An 11 g pouch battery stands on edge in a plastic pocket of a classroom robot and must not rattle or drop out while the robot is being assembled. The gap between the battery's top and the pocket's roof is 2.4 mm with the largest battery, and grows with smaller ones. Measured from the pocket's middle, the battery's flat top runs from x = −17.75 to 14.25 mm and is 4.3 mm wide. Beyond 14.75 mm lies its protection board, which must not be pressed. The roof is flat over 35.7 x 4.7 mm, with rounded edges around that. Plan for 2,000 a year.

Foam takes up a gap that varies and presses softly on a pouch. At 3.5 mm thick it is squeezed by 31% over the largest battery, and it still touches one that is 1 mm shorter. Adhesive on both faces holds the battery in the pocket while the assembly is turned over.

The pad is 28 mm long and centred in the pocket, so it ends at x = 14, just short of the end of the flat top and clear of the protection board. Its 4.5 mm width fits the flat part of the roof and covers the full width of the battery's top. The corners have a 1 mm radius. A plain outline like this is die cut from strip.

CAD program (CadQuery, mm):

```python
"""Cell pad."""

import cadquery as cq

CELL_PAD_L, CELL_PAD_W, CELL_PAD_T, CELL_PAD_R = 28, 4.5, 3.5, 1  # squeezed by a third

result = (
    cq.Workplane("XY")
    .rect(CELL_PAD_L, CELL_PAD_W)
    .extrude(CELL_PAD_T)
    .edges("|Z")
    .fillet(CELL_PAD_R)
)
```
